Your part is the first length of tube in a trumpet, from mouthpiece to tuning slide. It must widen steadily, with no step or narrowing, as this stretch strongly affects tuning.

Measured from the pipe's start:
- The mouthpiece's bore, 8.8 mm at its exit, ends 2 mm before it.
- A receiver, bored to suit, grips the first 19.5 mm. The pipe may be up to 10.5 mm outside there.
- A fixed outer slide tube of 12.75 mm bore begins at 154 mm and takes the pipe's far end.
- Inside that tube, the sliding tube of 11.7 mm bore comes back to 166 mm when pushed in. The two must not touch.

The pipe carries 100 N along its axis and is wet inside whenever it is played. All joints hold 0.07 bar. 1,000 a year.

The two neighbouring bores settle the inside: a straight taper from 8.8 to 11.7 mm. The length is 165.5 mm, which stops 0.5 mm short of the sliding tube and gives 11.5 mm of lap in the outer one.

The wall is an even 0.5 mm, so the outside runs from 9.8 to 12.7 mm. In the 12.75 mm bore that leaves 0.05 mm for solder at the pipe's very end, and 0.25 mm where the outer tube begins, both on the diameter. Even the small end has 14.6 mm² of section, so 100 N gives only 7 MPa.

Tapered tube isn't a stock item, and draw tooling is a lot to buy for 1,000 a year. The pipe is wrapped from C260 brass sheet on a tapered mandrel, seamed, and ground to its outside taper. The price is a long seam in thin brass, which needs a leak test on the first pieces. It is silver-plated after soldering.

CAD program (CadQuery, mm):

```python
"""Leadpipe."""

import cadquery as cq

BORE, WALL = 11.7, 0.5
TUBE = BORE + 2 * WALL                      # inner slide tubes and main crook: drawn 1/2 inch tube
SOCKET = 4.5                                # how far a knuckle or crook enters its sleeve
PITCH = 24
INLET_R = 9
SHANK_DEPTH = 23.5                          # standard trumpet shank, 1:20
SHANK_GAP = 2
RECEIVER_X = -153.5
LEAD_START, LEAD_END, VENTURI = RECEIVER_X + SHANK_DEPTH + SHANK_GAP, 26, 8.8
MAIN_JOINT = 100.5
MAIN_LOWER_X = PITCH + INLET_R
MAIN_UPPER, MAIN_LOWER = MAIN_JOINT - LEAD_END, MAIN_JOINT - MAIN_LOWER_X
LEAD_LAP = MAIN_UPPER - MAIN_LOWER + SOCKET                                  # up to the end of the inner tube
LEAD_LONG = LEAD_END + LEAD_LAP - LEAD_START


def leadpipe_d(x):
    return VENTURI + 2 * WALL + (BORE - VENTURI) * (x - LEAD_START) / LEAD_LONG


result = (
    cq.Workplane("XZ")
    .polyline([
        (VENTURI / 2, 0),
        (leadpipe_d(LEAD_START) / 2, 0),
        (TUBE / 2, LEAD_LONG),
        (BORE / 2, LEAD_LONG),
    ])
    .close()
    .revolve(360, (0, 0, 0), (0, 1, 0))
)
```
